- Joins a gearmotor's shaft to a plastic disk of 305 mm radius, and keeps that disk running true.
- Datum: the shoulder of the shaft, z toward the disk.
- Shaft: 7.92 mm across from z = 0 to 20.35, with a flat 3.2 mm from its centre from z = 2.35 to the end. The shoulder is 12 mm across.
- Disk: its back face sits at z = 12. It is 12.7 mm thick and centres itself on the shaft. Two #10-32 screws, 3/4 in long, come through it, 25.4 mm apart and centred on the axis.
- Screw heads on the motor's plate come within 23 mm of the axis.
- Torque: 3 N·m if the disk jams. Weight: 35 N.
- Splashed with oil and coolant.
- The hub must come off with hand tools.
- 1,500 a year.

Running true matters most, because the disk magnifies any tilt. With a face 38 mm across, an error of 0.05 mm over its radius becomes 0.8 mm at the rim. A wider face would help, but the screw heads start at 23 mm radius, so 19 mm leaves 4 mm.

I turn it from 6061 aluminium bar, with the bore and the disk face cut in one chucking so that they are square. The bore is reamed to 7.94 mm, and the thickness is the 12 mm between shoulder and disk.

Two #10-32 holes 25.4 mm apart take the disk's screws. At 3 N·m each carries 3,000 / 25.4 = 118 N, and 6.35 mm of its length is in the hub, eight turns of thread. A radial #10-32 hole at mid-thickness, square to the other two, brings a set screw onto the flat. Chamfers of 0.5 mm ease the bore over the shaft.

The model, in build123d:

```python
"""Hub. Here z = 0 is the face against the disk; the shaft's shoulder is at z = -12."""

from build123d import *

NO10 = (4.83, 0.794, 9.5, 3.4)  # #10-32 UNF
EDGE = 0.5
DISK_SCREWS = 25.4
HUB_D, HUB_T, HUB_BORE = 38, 12, 7.94  # bore reamed 5/16 in H7
DISK_HOLES = [(s * DISK_SCREWS / 2, 0) for s in (-1, 1)]
UP = (Align.CENTER, Align.CENTER, Align.MIN)
DOWN = (Align.CENTER, Align.CENTER, Align.MAX)

with BuildPart() as hub:
    Cylinder(HUB_D / 2, HUB_T, align=DOWN)
    Hole(HUB_BORE / 2)
    chamfer(hub.edges().filter_by(GeomType.CIRCLE), EDGE)
    with Locations(*DISK_HOLES):
        Hole(NO10[0] / 2)  # #10-32 for the disk
    with Locations(Location((0, 0, -HUB_T / 2), (-90, 0, 0))):
        Cylinder(NO10[0] / 2, HUB_D, align=UP, mode=Mode.SUBTRACT)  # #10-32 for the set screw

result = hub.part
```
